A lift's push bar, 20 mm in diameter, needs an arm at each side to hold it off the winch frame. The frame offers two M10 tapped points on a flat steel side plate, one 128 mm straight above the other. The bar's centre lies 63 mm behind the lower point and 94 mm below it. When the lift is laid on the bar's wheels, each arm takes up to 700 N, pushing the bar toward the mast; in use it also takes the push and pull of the hands. The arm must lie flat on the plate, because a wheel turns 7 mm outside it. Two go into each lift, 3,000 a year.

Three points in one plane call for a flat plate. I draw the triangle through them and add 20 mm all round, which leaves a rim of nearly 10 mm or more round every hole and no sharp corner.

At the lower screw, 700 N on a 94 mm lever is 66 N·m. The plate is about 77 mm wide there, so 4 mm of S355 is bent to only some 20 MPa. That thickness also leaves 3 mm to the wheel for a washer.

The two screw holes are 10.5 mm. The third is 20.3 mm, so the bar passes through and is located before it is welded, on the arm's inner face and away from the wheel. Laser cutting makes outline and holes in one go with no bending, and the arm is powder-coated together with the bar.

The model, in FreeCAD:

```python
"""Push arm, seen from the side: x runs back from the mast and y up.

The origin lies 322 mm ahead of the lower screw and 962 mm below it.
"""

import FreeCAD as App
import Part
from FreeCAD import Vector

SIDE_T = 4
TIE_RODS = [(180, 1248), (322, 962), (322, 1090), (120, 904)]
ARM_RODS = TIE_RODS[1:3]
PUSH_AT = (385, 868)
PUSH_TUBE = (20, 2.5)

corners = [Vector(x, y, 0) for x, y in [*ARM_RODS, PUSH_AT]]
outline = Part.Face(Part.makePolygon(corners + corners[:1])).makeOffset2D(20)
arm = outline.extrude(Vector(0, 0, SIDE_T))

holes = [Part.makeCylinder(5.25, SIDE_T, Vector(x, y, 0)) for x, y in ARM_RODS]
holes.append(Part.makeCylinder(PUSH_TUBE[0] / 2 + 0.15, SIDE_T, Vector(*PUSH_AT, 0)))

result = arm.cut(holes)
Part.show(result)
```
